This sleeve closes a servo motor round its brake and carries both electrical sockets. Yearly need: 600.

Zero is the face of the shield in front. That shield enters with a spigot of 156, 5 long, and the encoder's cap does the same from behind. Both are octagons of 176 across flats, and yours should run flush with them. The brake is 128 across and reaches from 2 to 62. Four M6 tie bolts pass on a circle of 172, at the octagon's corners; their length allows you 75 at most.

The sockets screw in: M25 × 1.5 for power, with a collar of 44 and a plug 46 across, and M16 × 1.5 for signals, with a collar of 22 and a plug 24 across. Both must face the same way, and both plugs must turn freely. The power socket's shell earths the motor's case through its thread. Leads run inside, between brake and wall. Splashes must stay out; liquid gasket closes the joints at both ends.

Flush octagon, round bore and four bolt ways make a constant section, so I cut the sleeve from an extrusion in 6063-T6. The bolts' channels are 7 wide and need no drilling.

The plugs set the layout. Side by side along the motor they need 23 + 12 = 35 between centres. I put the power socket at 18 and the signal socket at 54, which leaves 1 mm between the plugs. The length of 68 then covers the signal socket's collar, which ends at 65, and the brake, which ends at 62. The power socket's collar reaches 4 over the front joint. The shield's flat is flush as drawn, but an extruded flat can lie some tenths off it, so the collar alone may not seal: a bead of liquid gasket goes round the collar's edge as well. The thread stays bare, without gasket or paint, because it carries the motor's earth.

The bore is machined to 156 from both ends, so it takes both spigots and leaves 14 round the brake for leads. The wall at the flats is 10. That gives the M25 thread more than five turns, without a boss or a nut inside.

The part in FreeCAD (millimetres):

```python
"""Large brake sleeve. z = 0 is the motor's mounting face; the brief's zero, the face of the shield in front, lies at z = 335."""

import math
import FreeCAD as App
import Part
from FreeCAD import Vector

LEAD = 1  # lead-in of seats and spigots
TIE_WAY = {5: 5.8, 6: 7}  # ISO 273 coarse: the tie bolts' channels, which are extruded and not drilled
HEAVY = 25
SIGNAL = 16

flats = 176
front = 40
housing = 270
rear = 25
sleeve = 68
bore = 156
tie_at = 86
tie = 6
sockets_at = (18, 54)

X = Vector(1, 0, 0)
Z = Vector(0, 0, 1)


def polar(r, angle):
    return r * math.cos(math.radians(angle)), r * math.sin(math.radians(angle))


def circle_of(d, count, first=0.0):
    return [polar(d / 2, first + 360 * k / count) for k in range(count)]


# Where the sleeve and the lid begin
sleeve_z = front + housing + rear
lid_z = sleeve_z + sleeve

# Octagonal body with rounded corners
octagon = [Vector(x, y, sleeve_z) for x, y in circle_of(flats / math.cos(math.pi / 8), 8, 22.5)]
body = Part.Face(Part.makePolygon(octagon + octagon[:1])).extrude(Z * sleeve)
corners = [e for e in body.Edges if e.BoundBox.ZLength > sleeve / 2]
body = body.makeFillet(8, corners)

# Tie bolt channels
cuts = [Part.makeCylinder(TIE_WAY[tie] / 2, sleeve + 2, Vector(x, y, sleeve_z - 1))
        for x, y in circle_of(2 * tie_at, 4, 22.5)]

# Bore, with a lead-in for the rear shield and for the cap
r = bore / 2
half = [Vector(0, 0, sleeve_z), Vector(r + LEAD, 0, sleeve_z), Vector(r, 0, sleeve_z + LEAD),
        Vector(r, 0, lid_z - LEAD), Vector(r + LEAD, 0, lid_z), Vector(0, 0, lid_z)]
cuts.append(Part.Face(Part.makePolygon(half + half[:1])).revolve(Vector(0, 0, 0), Z, 360))

# Power and signal sockets, through the wall on the +x flat
wall = (flats - bore) / 2
for thread, z in zip((HEAVY, SIGNAL), sockets_at):
    cuts.append(Part.makeCylinder(thread / 2, wall + 7, Vector(flats / 2 + 1, 0, sleeve_z + z), -X))

for tool in cuts:
    body = body.cut(tool)

result = body
Part.show(result)
```
